The right side of a surveying instrument is closed by a plastic cover on a cast frame, and the joint has to keep out dust and water jets. Design the seal, 3,000 a year.

The joint is flat. Its outline is 94 mm wide for the first 97 mm of height. From there both sides bow inward on tangent arcs, to 79 mm wide at the top, 191 mm up. Corners have a 6 mm radius. The frame has a rebate that starts 0.7 mm inside this outline and is open on its inner side. With the cover down on its stops, the rebate's floor is 1.0 mm from the cover's rim. That rim is 2.2 mm wide and follows the outline along the sides; at the top it sits 0.7 mm further in, at the bottom 0.5. The corner stops begin 3.3 mm inside the outline, and each screw has its own seal. The cover is plastic and its screws are up to 103 mm apart, so closing force must be low. Workshops open it now and then.

With screws that far apart, a firm rubber would bow the plastic rim between them. Closed-cell foam needs little force and takes up unevenness.

I make it 1.5 mm thick. The stops close the gap to 1.0, so it is squeezed by a third whatever the screw torque.

The ring's outer edge lies 0.8 mm inside the outline, which leaves 0.1 to the rebate's edge. Its inner edge lies at 3.1 mm, 0.2 short of the corner stops, so no foam gets caught under a stop and holds the cover off. That gives a band 2.3 mm wide. Along the sides the cover's rim backs at least 1.4 mm of it.

The ring is one piece without a joint, cut from sheet on a steel-rule die. It needs no holes, because it passes outside all the screws. The rebate's edge keeps the limp ring from slipping outward, but nothing stops it inward, where 0.2 mm is enough to bring it under a corner stop. So the sheet is ordered with a self-adhesive back, and the ring is stuck to the rebate's floor, against its edge, before the cover goes on.

The model, in build123d:

```python
"""Right gasket, drawn flat and unsqueezed. y is the height, and the bottom of the joint's outline lies at y = 88; z = 0 is the face on the rebate's floor."""

import math
from build123d import *

UP = (0, 0, 1)
YOKE_Z, YOKE_TOP, HALF_DEPTH, TOP_HALF_DEPTH, BEND_Z, CORNER_R = 88, 279, 47, 39.5, 185, 6
SEAM_RIM = 0.7
SEAM_GASKET_T = 1.5
CUT = Mode.SUBTRACT


def side_outline(at, z, across=0.0, top=0.0, bottom=0.0, r=CORNER_R):
    """An upright seen from the side: straight below, bowed in toward the top. The arguments move its sides inward."""
    bow = (YOKE_TOP - BEND_Z) ** 2 / (2 * (HALF_DEPTH - TOP_HALF_DEPTH))
    low, high, half = YOKE_Z + bottom, YOKE_TOP - top, HALF_DEPTH - across
    narrow = HALF_DEPTH - bow + math.sqrt((bow - across) ** 2 - (high - BEND_Z) ** 2)
    with BuildSketch(at.offset(z)) as sketch:
        with BuildLine():
            Polyline((-half, BEND_Z), (-half, low), (half, low), (half, BEND_Z))
            TangentArc((half, BEND_Z), (narrow, high), tangent=(0, 1))
            Line((narrow, high), (-narrow, high))
            TangentArc((-half, BEND_Z), (-narrow, high), tangent=(0, 1))
        make_face()
        fillet(sketch.vertices().filter_by(lambda v: abs(v.Y - BEND_Z) > 1), r)
    return sketch.sketch


def side_gasket_ring():
    for by, mode in ((SEAM_RIM + 0.1, Mode.ADD), (3.1, CUT)):
        extrude(side_outline(Plane.XY, 0, by, by, by, CORNER_R - by), SEAM_GASKET_T, dir=UP, mode=mode)


with BuildPart() as gasket:
    side_gasket_ring()

result = gasket.part
```
